When the rider releases the cable, this spring has to bring a derailleur's cage back, turning the inner link against the cage with 0.31 to 0.93 N·m. It works round the rivet that joins the two, over a guide 8.6 mm in diameter and inside a 14.5 mm recess, with 14.4 mm of length free. From the rivet's axis, the cage's inner plate offers its back face 7.8 mm outboard, and the link, whose top leans 12° inboard from the plate at rest, has a 2 mm hole 10.3 mm up its length, parallel to the axis; the hole opens 8.7 mm above the recess's floor and is 3.6 mm deep. The link swings 27° in normal use and 45° at most, 100,000 times, in road salt beside chromed steel; yearly need 100,000.

A torsion spring fits round the rivet and acts directly on the two parts. I choose 1.8 mm wire at 11.6 mm mean diameter: 13.4 mm outside clears the recess, and 9.8 mm inside leaves the guide free as the coil tightens. Just over six turns at 1.9 mm pitch take 13.4 mm of the length.

With the legs counted as 0.25 turn, the rate is 190,000 × 1.8⁴ / (64 × 11.6 × 6.37) = 422 N·mm per radian, or 7.4 N·mm per degree. Fitted with 55° of preload, of which I expect about 7° to be lost in play, it gives 0.35 N·m at rest and 0.55 N·m after 27°. The bending stress there is about 1090 MPa, which hard-drawn 301 stainless carries. Stainless also resists the salt; the spring is stress-relieved and black-oxidised.

A straight 19 mm leg bears on the plate. The other end turns parallel to the axis, into the link's hole.

The part in CadQuery (millimetres):

```python
"""Return spring, drawn as fitted at rest; free, its coil turns 55 degrees less.

The rivet's axis is Z, and the link runs up along Y.
"""

import math
import cadquery as cq


def sin(angle):
    return math.sin(math.radians(angle))


def cos(angle):
    return math.cos(math.radians(angle))


LINK_L, LINK_LOW = 17, 12
A = cq.Vector(-34, 0, 3.5)
D = A + cq.Vector(14, 0, -18)  # the inner link's upper pivot
HANG = cq.Vector(-sin(LINK_LOW), 0, -cos(LINK_LOW))
C = D + HANG * LINK_L
T = 1.2
INNER_X = -32.5
WIRE_D = 1.8
COIL_R = 5.8
COIL_PITCH = 1.9
COIL_TURNS = 6
SPRING_LEG = 19
HOOK_AT = 10.3
HOOK_R = 3.6
HOOK_L = 3.5
HOOK_LEG = math.sqrt(HOOK_AT**2 - COIL_R**2)
COIL_END = 90 - math.degrees(math.acos(COIL_R / HOOK_AT))
LEG_REACH = COIL_R + WIRE_D / 2
LEG_SEAT = C.x - INNER_X - T  # from the lower rivet to the back of the inner plate
COIL_START = math.degrees(math.asin(LEG_SEAT / math.hypot(LEG_REACH, SPRING_LEG)) - math.atan(LEG_REACH / SPRING_LEG)) - LINK_LOW
COIL_ANGLE = 360 * COIL_TURNS + COIL_END - COIL_START


def spring_path():
    helix = cq.Wire.makeHelix(COIL_PITCH, COIL_PITCH * COIL_ANGLE / 360, COIL_R)
    coil = helix.rotate(cq.Vector(0, 0, 0), cq.Vector(0, 0, 1), COIL_START).Edges()[0]
    start, end = coil.startPoint(), coil.endPoint()
    first, last = (cq.Vector(-sin(angle), cos(angle), 0) for angle in (COIL_START, COIL_END))
    knee = end + last * (HOOK_LEG - HOOK_R)
    hook = knee + last * HOOK_R - cq.Vector(0, 0, HOOK_R)
    return [
        cq.Edge.makeLine(start - first * SPRING_LEG, start),
        coil,
        cq.Edge.makeLine(end, knee),
        cq.Edge.makeTangentArc(knee, last, hook),
        cq.Edge.makeLine(hook, hook - cq.Vector(0, 0, HOOK_L)),
    ]


edges = spring_path()
path = cq.Wire.assembleEdges(edges)
leg = edges[0]
spring = (
    cq.Workplane(cq.Plane(origin=leg.startPoint(), xDir=(0, 0, 1), normal=leg.tangentAt(0)))
    .circle(WIRE_D / 2)
    .sweep(path, isFrenet=True, transition="transformed")
)

result = spring
```
